- Holds a motor and a rotor's two bearings parallel and 12.6 mm apart, so that their gears mesh, in a toy quadcopter's pod.
- Datum: rotor axis, x outboard, z up from the body's seam. Sizes in mm.
- Bushes: 5 across, 2 long, on the rotor axis; outer faces at z −6.7 and 11, which take the rotor's thrust.
- Motor: 8 across, 16.5 long, at x −12.6, lower face z −5.5, shaft down. It goes in from above with its pinion on, 4.7 across. Its leads come down on the inboard side. It runs warm.
- Gear wheel: radius 11.04 on the rotor axis, teeth z −10.1 to −7.7, hub up to z −7.3.
- Body bosses, 3.1 wide, with 1.1 pilots for 1.4 by 5 screws with 2.7 heads: (−11.2, ±7.6), top z −5.9; and 12.8 from the axis at 28°, top z −2.5.
- Loads: 0.45 N of lift, 6.8 mN m, shaking at 78 to 93 Hz once a turn, and at 157 to 187 Hz from the propeller's two blades.
- Room outboard: radius 14.5.
- 400,000 a year.

The gear centres must not depend on assembly, so one moulding carries both bores, and the mould sets their distance. Acetal takes up almost no water, so damp does not loosen the press fits.

The motor's seat is 7.92 across, 0.08 tight, so that about half of the press is left when it runs 50 K warmer. It grips only the lowest 2.5. Above that four crush ribs steady the can, which keeps the push-in force low. The pinion passes through a 5.2 hole below, and a slot in the sleeve takes the leads.

The bush seats are 1.8 deep, so each bush stands 0.2 proud and the thrust meets bronze, not plastic.

With only the two inboard screws the rotor would hang 11 beyond them and rock. A third foot therefore steps up over the wheel's rim to the outer boss, with a gusset to the bearing tube. Two webs box the tube to the motor sleeve. I estimate the lowest rocking at 165 Hz, still to be tested. That is well above the rotor's turning, but inside the 157 to 187 Hz at which its two blades beat, so near 4950 rpm, just above hover, the holder can ring. Before the mould is cut, a machined sample must be run from 4700 to 5600 rpm. If it rings, the foot and webs must be thickened until the rocking is at 225 Hz, 20% above the beat, which takes 1.9 times the stiffness.

CAD program (FreeCAD, mm):

```python
"""Motor holder."""

import math
import FreeCAD as App
import Part
from FreeCAD import Vector

DRAFT = 0.6
SCREW_HEAD = (2.7, 1.16)
CLEAR_D = 1.6
BOSS_D = 3.1
NOTCH_W = 2.6
MODULE = 0.4
PINION_TEETH = 9
GEAR_TEETH = 54
CENTRES = MODULE * (PINION_TEETH + GEAR_TEETH) / 2
MOTOR_D = 8
FLANGE_Z, FLANGE_T, SLEEVE_L, TUBE_TOP = -6.5, 1, 10, 10.8
MOTOR_Z = FLANGE_Z + FLANGE_T
HOLDER_SCREW, TUBE_D, SLEEVE_D, PINION_WAY = (-11.2, 7.6), 6.8, 10.1, 5.2
HOLDER_EAR, HOLDER_PILOT = (4.8, 1.8), 0.6  # across and thick; each ear sits over its boss
STRUT_R, STRUT_ANGLE, STRUT_Z, STRUT_W, STRUT_T, STRUT_TOP = 12.8, 28, -2.5, 3.4, 1.2, 4  # the third foot, beyond the gear, so that the rotor stands between its screws
WEB_Y, WEB_ANGLE, WEB_T, WEB_TOP = 3.3, 8, 1, 0.5
GEAR_ROOM = 11.45
MOTOR_GRIP, MOTOR_PRESS, SLEEVE_RIBS = 2.5, 0.08, 4  # acetal takes up no water, and half of the press is left 50 K warmer
BUSH = (2, 5, 2)  # bore, outside, length: ISO 2795
BUSH_PROUD = 0.2
PRESS = 0.06


def post(d, z0, z1, draft=DRAFT):
    """A round post or hole, d across at z0, that narrows toward z1 by its draft."""
    base, way, high = Vector(0, 0, z0), Vector(0, 0, 1 if z1 > z0 else -1), abs(z1 - z0)
    if not draft:
        return Part.makeCylinder(d / 2, high, base, way)
    return Part.makeCone(d / 2, d / 2 - high * math.tan(math.radians(draft)), high, base, way)


def rectangle(x, y, z, r=0):
    """The outline of a centred rectangle at height z, with corners of radius r."""
    if not r:
        corners = [Vector(sx * x / 2, sy * y / 2, z) for sx, sy in ((1, 1), (-1, 1), (-1, -1), (1, -1))]
        return Part.makePolygon(corners + corners[:1])
    arcs = [Part.makeCircle(r, Vector(sx * (x / 2 - r), sy * (y / 2 - r), z), Vector(0, 0, 1), a, a + 90)
            for sx, sy, a in ((1, 1, 0), (-1, 1, 90), (-1, -1, 180), (1, -1, 270))]
    edges = []
    for i, arc in enumerate(arcs):
        edges += [Part.makeLine(arcs[i - 1].Vertexes[-1].Point, arc.Vertexes[0].Point), arc]
    return Part.Wire(edges)


def block(x, y, z0, z1, draft=DRAFT, r=0):
    """A block x by y at z0, that narrows toward z1 by its draft."""
    inset = abs(z1 - z0) * math.tan(math.radians(draft))
    far_end = rectangle(x - 2 * inset, y - 2 * inset, z1, r - inset if r else 0)
    return Part.makeLoft([rectangle(x, y, z0, r), far_end], True, True)


def lead_in(d, z, way, size=0.3):
    """The chamfer at the mouth z of a hole that runs up (1) or down (-1)."""
    return post(d + 2 * size, z, z + way * (size + 0.05), 45)


def slot(centre, point, width, z, high):
    """A slot about its centre, with the middle of one round end at point."""
    b = Vector(point[0], point[1], z)
    a = Vector(centre[0], centre[1], z) * 2 - b
    along = (b - a).normalize() * (width / 2)
    across = Vector(-along.y, along.x, 0)
    outline = Part.Wire([
        Part.makeLine(a + across, b + across),
        Part.Arc(b + across, b + along, b - across).toShape(),
        Part.makeLine(b - across, a - across),
        Part.Arc(a - across, a - along, a + across).toShape(),
    ])
    return Part.Face(outline).extrude(Vector(0, 0, high))


def side_profile(points):
    """A profile in X and Z, drawn STRUT_W to each side of the XZ plane."""
    corners = [Vector(x, -STRUT_W, z) for x, z in points]
    return Part.Face(Part.makePolygon(corners + corners[:1])).extrude(Vector(0, 2 * STRUT_W, 0))


STRUT = App.Placement(Vector(0, 0, 0), App.Rotation(Vector(0, 0, 1), STRUT_ANGLE))


def strut():
    """The holder's third foot, along X: it steps up over the gear's rim, and a gusset braces it against the tube."""
    step, top, end = GEAR_ROOM - 0.4, STRUT_Z + STRUT_T, STRUT_R + SCREW_HEAD[0] / 2 + 0.1
    foot = side_profile([(0, FLANGE_Z), (step, FLANGE_Z), (step + 0.1, STRUT_Z), (end + 1, STRUT_Z), (end + 1, top), (step - 0.9, top), (step - 1, MOTOR_Z), (0, MOTOR_Z)])
    foot = foot.common(block(2 * end, STRUT_W, FLANGE_Z, top + 1, DRAFT, 1.2))
    gusset = side_profile([(0, FLANGE_Z), (step - 0.3, FLANGE_Z), (step - 0.3, top), (step - 0.9, top), (TUBE_D / 2 - 0.4, STRUT_TOP), (0, STRUT_TOP)])
    gusset = gusset.common(block(2 * end, 1.05, FLANGE_Z, STRUT_TOP + 1))
    return [foot, gusset]


def make_motor_holder():
    sleeve_top, seat, depth = MOTOR_Z + SLEEVE_L, BUSH[1] - PRESS, BUSH[2] - BUSH_PROUD
    motor = Vector(-CENTRES, 0, 0)
    x, y = HOLDER_SCREW

    corners = [Vector(px, py, FLANGE_Z) for px, py in ((0, -2.6), (0, 2.6), (x, y), (-CENTRES, 0), (x, -y))]
    flange = Part.Face(Part.makePolygon(corners + corners[:1])).extrude(Vector(0, 0, FLANGE_T))
    bodies = [slot((x - 0.45, side * y * 0.65), (x, side * y), HOLDER_EAR[0], FLANGE_Z, HOLDER_EAR[1]) for side in (1, -1)]
    bodies.append(post(TUBE_D, FLANGE_Z, TUBE_TOP))
    bodies += [part.transformed(STRUT.toMatrix()) for part in strut()]
    for side in (1, -1):  # two webs box the tube to the sleeve
        place = App.Placement(Vector(-CENTRES / 2, side * WEB_Y, 0), App.Rotation(Vector(0, 0, 1), -side * WEB_ANGLE))
        bodies.append(block(CENTRES - 2, WEB_T, FLANGE_Z, WEB_TOP).transformed(place.toMatrix()))
    bodies.append(post(SLEEVE_D, FLANGE_Z, sleeve_top).translated(motor))
    holder = flange.multiFuse(bodies).removeSplitter()

    holder = holder.cut(post(MOTOR_D + 0.1, MOTOR_Z + MOTOR_GRIP, sleeve_top, -DRAFT).translated(motor))
    # the motor's leads come down in this slot
    leads = block(4, NOTCH_W, MOTOR_Z + MOTOR_GRIP + 1, sleeve_top + 1, -1)
    holder = holder.cut(leads.translated(motor + Vector(-SLEEVE_D / 2, 0, 0)))
    # crush ribs steady the can above its seat
    rib = post(0.7, MOTOR_Z, sleeve_top - 1).translated(Vector(MOTOR_D / 2 + 0.15, 0, 0))
    ribs = [rib.rotated(Vector(0, 0, 0), Vector(0, 0, 1), 45 + i * 360 / SLEEVE_RIBS).translated(motor) for i in range(SLEEVE_RIBS)]
    holder = holder.multiFuse(ribs).removeSplitter()
    for hole in (post(MOTOR_D - MOTOR_PRESS, MOTOR_Z, sleeve_top, 0), lead_in(MOTOR_D + 0.2, sleeve_top, -1, 0.15), post(PINION_WAY, FLANGE_Z, MOTOR_Z, 0)):
        holder = holder.cut(hole.translated(motor))

    for hole in (post(seat, FLANGE_Z, FLANGE_Z + depth, 0), post(seat, TUBE_TOP, TUBE_TOP - depth, 0), post(seat - 0.6, TUBE_TOP, FLANGE_Z),
                 lead_in(seat, FLANGE_Z, 1), lead_in(seat, TUBE_TOP, -1)):
        holder = holder.cut(hole)
    for side in (1, -1):
        for hole in (post(CLEAR_D, FLANGE_Z, FLANGE_Z + HOLDER_EAR[1], 0), post(BOSS_D + 0.1, FLANGE_Z + HOLDER_PILOT, FLANGE_Z, -10)):
            holder = holder.cut(hole.translated(Vector(x, side * y, 0)))
    hole = post(CLEAR_D, STRUT_Z, STRUT_Z + STRUT_T, 0).translated(Vector(STRUT_R, 0, 0))
    holder = holder.cut(hole.transformed(STRUT.toMatrix()))
    return holder.removeSplitter()


result = make_motor_holder()
Part.show(result)
```
